A circuit board in the head of a crawler's camera mast sits in a pocket that this part must close, holding a difference of 1 bar. Taken from the mast's pivot axis (y forward, z up), the pocket opens from y = 14 to 60 and z = −2 to 52 in a flat side face, with a 1.5 mm sealing cord in a groove 1.1 mm deep round it and M3 threads at (11, 55), (63, 55), (15, −7.5) and (63, −7.5). A 16 mm spacer surrounds the pivot, a housing begins at y = 68, and one of the mast's arms passes 18.5 mm outside the face; the shop makes 150 a year.

With the groove already in the block, the lid can be a flat plate: laser cut from aluminium, countersunk, tumbled and anodised.

The cord encloses 50.4 × 58.4 mm, so 1 bar pushes with 294 N, or 74 N a screw. Strength is no issue, but four screws stand up to 63 mm apart and the plate must not lift between them. I make it 5 mm thick. I estimate a lift of 0.02 mm, against the cord's 0.4 mm squeeze; a pressure test will show it. The arm still has 13.5 mm of room.

The outline follows the neighbours. The front edge stops at y = 67.7, just short of the housing. At the rear the plate reaches back to y = 4 above the pivot, to cover the upper screw, and steps in to y = 8.6 beside it, which clears the spacer by 0.6 mm.

CAD program (CadQuery, mm):

```python
"""Head lid. At 1 bar it lifts 0.02 mm between its screws, of the seal's 0.4 mm squeeze."""

import cadquery as cq

CLEARANCE = {2: 2.4, 2.5: 2.9, 3: 3.4, 4: 4.5, 5: 5.5, 6: 6.6, 8: 9}  # ISO 273 medium
BLOCK_X = 27.5
HOUSING_Y = (68, 106)
HEAD_ROOM_Y = (14, 60)
HEAD_ROOM_Z = (-2, 52)
HEAD_LID_T = 5


def grid(us, vs):
    return [(u, v) for u in us for v in vs]


HEAD_LID_SCREWS = grid((HEAD_ROOM_Y[0] - 3, HEAD_ROOM_Y[1] + 3), [HEAD_ROOM_Z[1] + 3]) + grid((15, HEAD_ROOM_Y[1] + 3), [-7.5])


def countersunk(body, x, thread, spots):
    """Clearance holes for ISO 10642 screws whose heads lie at x, the body's low side. The spots are in y, z."""
    return (
        body.copyWorkplane(cq.Workplane("ZY", origin=(x, 0, 0)))
        .pushPoints([(z, y) for y, z in spots])
        .cskHole(CLEARANCE[thread], 2 * 1.14 * thread, 90)
    )


span, front = (-BLOCK_X - HEAD_LID_T, -BLOCK_X), HOUSING_Y[0] - 0.3
lid = (
    cq.Workplane("YZ", origin=(span[0], 0, 0))
    .polyline([(8.6, -12), (front, -12), (front, 60), (4, 60), (4, 13), (8.6, 6)])
    .close()
    .extrude(HEAD_LID_T)
    .edges("|X")
    .fillet(3)
)
lid = countersunk(lid, span[0], 3, HEAD_LID_SCREWS)

result = lid
```
